Design the overload link of a small worm drive. One pin carries all the torque from a bronze wheel, 5 mm wide, to a 1.5 mm lever of 304 stainless steel on each side of it. The three are reamed together to 1.98 mm, at 4.1 mm from the axis. The stack is 8 mm wide and turns in a fork of 8.4 mm, so nothing may stand out of it. In use the joint passes up to 1.48 N m, which the pin must carry for good. When someone forces the joint, the pin must part before the worm's thrust bearing sees its limit of 800 N. That thrust acts at the wheel's pitch radius of 7 mm. Six are fitted to a hand, 720 a year, and spares must all part at the same load.

The window runs from 1.48 N m to 0.007 × 800 = 5.6 N m. The pin is cut at two planes, one beside each lever. I choose half-hard C360 brass, which turns cleanly. It is about as hard as annealed 304, so what keeps the levers whole is that their holes can bear the pressure, worked out below.

A solid 2 mm pin would hold about 2 × 3.14 × 235 MPa × 4.1 mm = 6.1 N m, too much for the bearing. A 1.2 mm bore cuts each section to 2.01 mm², and the pin parts at about 3.9 N m. At 1.48 N m the brass carries 90 MPa. As it parts, it presses on each lever with 3.9 / (2 × 0.0041) = 476 N, over at least 2 × 1.0 mm: of the far lever's 1.5 mm, the sunk end takes 0.2 mm, and the chamfers on the pin and on the hole's inner edge 0.15 mm each. That is 238 MPa. Annealed 304 may yield from 205 MPa in plain tension, but the wall of a hole bears some half more, about 300 MPa.

The bore thus sets the section, and drilling holds that the same from pin to pin. The load also follows the brass, whose strength can differ by a tenth or more from one batch of bar to the next. The value still has to be tried on samples, from every batch, and the bore set to suit before the batch's pins are made.

It is 7.6 mm long, so that each end can be set 0.2 mm below the levers' faces. One end has a 0.15 mm chamfer to start it in the hole.

The model, in CadQuery:

```python
"""Wheel pin."""

import cadquery as cq

PIN_D = 2
SHEAR_BORE = 1.2
SHEAR_L = 7.6
SMALL_LEAD_IN = 0.15

result = (
    cq.Workplane("XY")
    .circle(PIN_D / 2)
    .extrude(SHEAR_L)
    .faces(">Z")
    .chamfer(SMALL_LEAD_IN)
    .faces(">Z")
    .workplane()
    .hole(SHEAR_BORE)
)
```
